Each suspension spring of a rover stands between a fixed ledge and a swinging lever. One of these parts locates each end of it.

- Spring: steel, closed ends, 42 outside, wire 6.5, so 29 inside.
- Greatest force: 1.9 kN.
- The lever tilts against the ledge by 3.3° one way and 10° the other, and the spring must be free to lean with it.
- Both the lever and the ledge offer one M6 thread on the spring's axis, at least 10 deep. The lever is only 12 wide there; the ledge is broad. Toward its hub the lever's face is flat for 17.6 from the spring's axis, then rises in a radius of 6.
- A post of 22 stands on the ledge, 36 from the spring's axis.
- The same part should serve both ends.
- Dry dust gets in. Sixteen are needed a year.

The lean decides the shape. A long guide would rub the coils at 10°, so the spigot is only 6 mm high, less than one wire, and tapers from 28 to 24. It holds the end coil with 0.5 mm of play at its foot and lets the rest move.

The flange is 39 across and 4 thick. It supports the coil's mean diameter of 35.5 and stays clear of the post. On the 12 mm lever it overhangs. Half the force, 950 N, acts about 5.3 mm beyond the lever's edge, which makes 5 N m. There the flange and spigot together are 10 mm thick, and the stress is about 12 MPa. Beside the spigot the flange alone carries the coil, and is stressed more: 1.9 kN round the spigot's foot is 21.6 N per mm, and acts 3.75 mm further out, which makes about 30 MPa in 4 mm. 6061 bears that easily.

The chamfer under the flange is 2.5 mm, so that the seat lies flat on the lever. With one of 0.5 mm the underside would reach 19 mm from the axis, 1.4 mm into the radius at the lever's hub, and ride up on it by about 0.16 mm. With 2.5 mm it reaches 17 mm, and stays 0.3 mm short of the radius even when the seat has shifted by the screw's 0.3 mm of play in its hole. The coil presses 0.75 mm beyond the underside's edge; the 30 MPa above cover that, as they count on no support outside the spigot.

One M6 × 20 screw through the middle puts 10 mm into the thread. The seat is turned from 6061 bar and hard anodised, because the steel coil works on it.

CAD program (CadQuery, mm):

```python
"""Spring seat. A short tapered spigot holds the end coil only, so the spring is free to lean with the lever."""

import cadquery as cq

EDGE = 0.5  # lead-in chamfer
CLEAR = {3: 3.4, 4: 4.5, 5: 5.5, 6: 6.6, 8: 9.0}
SPRING_D = 42
SEAT_T = 4
SEAT_EASE = 2.5  # chamfer under the flange, clear of the radius at the lever's hub
SEAT_PIN = 28
SEAT_PIN_TIP = 24
SEAT_PIN_H = 6

top = SEAT_T + SEAT_PIN_H
rim = (SPRING_D - 3) / 2
flat = rim - SEAT_EASE  # radius of the underside

seat = (
    cq.Workplane("XZ")
    .polyline([
        (0, 0),
        (flat, 0),
        (rim, SEAT_EASE),
        (rim, SEAT_T - EDGE),
        (rim - EDGE, SEAT_T),
        (SEAT_PIN / 2, SEAT_T),
        (SEAT_PIN_TIP / 2, top),
        (0, top),
    ])
    .close()
    .revolve(360, (0, 0), (0, 1))
    .faces(">Z")
    .workplane(origin=(0, 0, top))
    .hole(CLEAR[6])
)

result = seat
```
